Lower part of a folding mast that holds a satellite receiver above a drone. Datum: the pivot pin's centre, z up along the raised mast.

Interfaces
- Foot: a slot 4.3 mm wide with a 2.5 mm pin. Its back wall, 3 mm behind the pin, and its floor, 3 mm below, stop the mast upright and after 90°. The foot's spigot ends at z = 10.
- Lock collar: internal thread M8 x 0.75, with its top at z = 21 when locked. It must rise 6 mm to free the mast, and must then stop, so that it cannot be lost.
- Rod: 5 mm in diameter, its lower end at z = 58.

Loads: about 60 g at z = 135, with 3 g sideways on landing. Meltwater, −25 °C. 120 needed a year.

Everything above the tongue is round, so the stem is turned from aluminium 6061-T6, and only the tongue is milled.

The tongue is 4 mm thick and 6 mm wide with a round end, and reaches 3 mm behind and below the pin, where the foot's wall and floor stop it. The M8 x 0.75 thread starts at z = 11.5, clear of the spigot, and runs to 25.5. A relief of 6.9 mm lets the tool run out. At z = 27 a flange of 9.5 mm stops the collar after its 6 mm, so it stays on the mast. The collar must therefore go on over the tongue. With sharp corners the tongue would measure √(6² + 4²) = 7.21 mm across, and the collar might jam there, as its thread may be as narrow as 7.19 mm. So the tongue is turned to 7 mm before its flats are milled. This takes off the corners along its whole length, round end included, and leaves the thread at least 0.19 mm of play.

Above, the stem is 7 mm thick up to z = 72. A 5.1 mm bore, 14 mm deep, takes the rod with room for adhesive.

Strength is no issue: 60 g at 3 g gives 1.8 N, and 1.8 × 109 mm at the relief is about 6 MPa.

The part is anodised, with its fits masked.

The part in CadQuery (millimetres):

```python
"""Mast stem."""

import cadquery as cq

FINE = 0.75  # pitch of the lock collar's thread
MAST_PIN = 2.5
TONGUE_R_MAST, TONGUE_T, STEM_SHOULDER, STEM_D, STEM_TOP = 3, 4, 11.5, 7, 72
STEM_THREAD = 8
TONGUE_D = 7  # across the tongue's corners, so that the collar's thread, at least 7.19 wide, goes over them
COLLAR_TOP = 21
COLLAR_TURNS = 8
STEM_FLANGE, STEM_RELIEF = (9.5, 2), (6.9, 1.5)  # the flange keeps the collar on its thread
MAST_ROD_D, MAST_ROD_Z = 5, (58, 131)


def turned(profile):
    """Revolves (diameter, z) corners about z."""
    return cq.Workplane("XZ").polyline([(d / 2, z) for d, z in profile]).close().revolve(360, (0, 0, 0), (0, 1, 0))


STEM_FLANGE_Z = COLLAR_TOP + COLLAR_TURNS * FINE
STEM_THREAD_TOP = STEM_FLANGE_Z - STEM_RELIEF[1]
STEM_UPPER = [(STEM_D - 1, STEM_TOP), (STEM_D, STEM_TOP - 0.5), (STEM_D, STEM_FLANGE_Z + STEM_FLANGE[1] + 1.25), (STEM_FLANGE[0], STEM_FLANGE_Z + STEM_FLANGE[1])]

r = TONGUE_R_MAST
tongue = (
    cq.Workplane("XY", origin=(0, 0, -r))
    .box(2 * r, TONGUE_T, STEM_SHOULDER + r, centered=(True, True, False))
    .edges("|Y and <Z")
    .fillet(r - 0.05)
)
corners = cq.Workplane("XY", origin=(0, 0, -r)).circle(STEM_FLANGE[0] / 2).circle(TONGUE_D / 2).extrude(STEM_SHOULDER + r)
pin_hole = cq.Workplane("XZ").circle((MAST_PIN + 0.1) / 2).extrude(r, both=True)

stem = turned([(0, STEM_TOP), *STEM_UPPER, (STEM_FLANGE[0], STEM_FLANGE_Z), (STEM_RELIEF[0], STEM_FLANGE_Z), (STEM_RELIEF[0], STEM_THREAD_TOP),
               (STEM_THREAD, STEM_THREAD_TOP), (STEM_THREAD, STEM_SHOULDER), (0, STEM_SHOULDER)])
stem = (
    stem.union(tongue)
    .cut(corners)  # takes off the tongue's corners
    .cut(pin_hole)
    .faces(">Z")
    .workplane(origin=(0, 0, STEM_TOP))
    .hole(MAST_ROD_D + 0.1, STEM_TOP - MAST_ROD_Z[0])
)

result = stem
```
